- Holds an infrared floor sensor in a robot vacuum's underside and lets it see out, so that the robot stops at stairs.
- Pocket in the chassis: 10 x 19 mm with 1.5 mm corners at its upper rim, narrowing by 0.5° per side down to the underside, 9 mm below. It is open at both ends, and its rim wall is 1.44 mm wide. Of a robot's five pockets, the one at the nose has a sloping underside: across the 10 mm it rises from 8.8 mm below the rim at the back to 6.2 mm at the front.
- Sensor stack, put in from above: a black hood, 7 x 16 x 2.4 mm, under a board, 7 x 16 x 1.6 mm. The hood's lower face lies 4.4 mm below the rim.
- Infrared light passes out and back through the piece.
- Carpets and sills rub the underside; owners wipe it with a damp cloth.
- Dust must not reach the sensor.
- 250,000 a year.

Window and holder are best made as one cup, with no joint for dust to pass. Clear PC lets infrared through and stands wiping. A polished mould gives the window its finish.

The cup is 9.8 x 18.8 mm at the rim and follows the pocket's taper, with 0.1 mm free on each side. Its inside is 7.4 x 16.4 mm at the top, so hood and board drop in and rest on the window.

The window is 1.3 mm thick. Its outer face lies 5.7 mm below the rim, which leaves it 3.3 mm up inside four of the pockets, away from carpet and sills. In the nose pocket it is 1.8 mm up in the middle, where the light passes, and only 0.5 mm at the front edge. Sills still ride on the chassis at both sides of it, but carpet pile can brush that edge, so look there first for scratches when sample robots have run on carpet.

Two ears, 1.3 mm long and 1.3 mm thick, rest on the pocket's end walls. They set the height and give hot-melt a place to hold, well away from the light. The gate is on an ear for the same reason.

The part in CadQuery (millimetres):

```python
"""Cliff pod. z points up from the floor under the robot; the pocket's rim lies at z = 21, and its middle at x = y = 0."""

import cadquery as cq

DRAFT = 1
FINE_DRAFT = 0.5
CLIFF_POD = (10, 19)
CLIFF_BOARD = (7, 16)
CLIFF_Z = 19
CLIFF_HOOD_T = 2.4
CLIFF_PANE_T = 1.3


def pad(size, r, more=0):
    return cq.Sketch().rect(size[0] + 2 * more, size[1] + 2 * more).vertices().fillet(r)


def prism(outline, z0, z1, draft=0):
    """The outline at z0, drawn to z1; with draft it narrows on the way."""
    return cq.Workplane("XY", origin=(0, 0, z0)).placeSketch(outline).extrude(z1 - z0, taper=draft)


CLIFF_RIM_Z = CLIFF_Z + 2
CLIFF_PANE_Z = CLIFF_Z - CLIFF_HOOD_T


def make_cliff_pod():  # its two ears are set on the chassis with hot-melt
    top = CLIFF_RIM_Z + 1.3
    body = prism(pad(CLIFF_POD, 1.5, -0.1), CLIFF_RIM_Z, CLIFF_PANE_Z - CLIFF_PANE_T, FINE_DRAFT)
    ears = prism(pad((CLIFF_POD[0], CLIFF_POD[1] + 2.6), 1.5, -0.1), CLIFF_RIM_Z, top)
    pocket = prism(pad(CLIFF_BOARD, 0.5, 0.2), top, CLIFF_PANE_Z, DRAFT)
    return body.union(ears).cut(pocket)


result = make_cliff_pod()
```
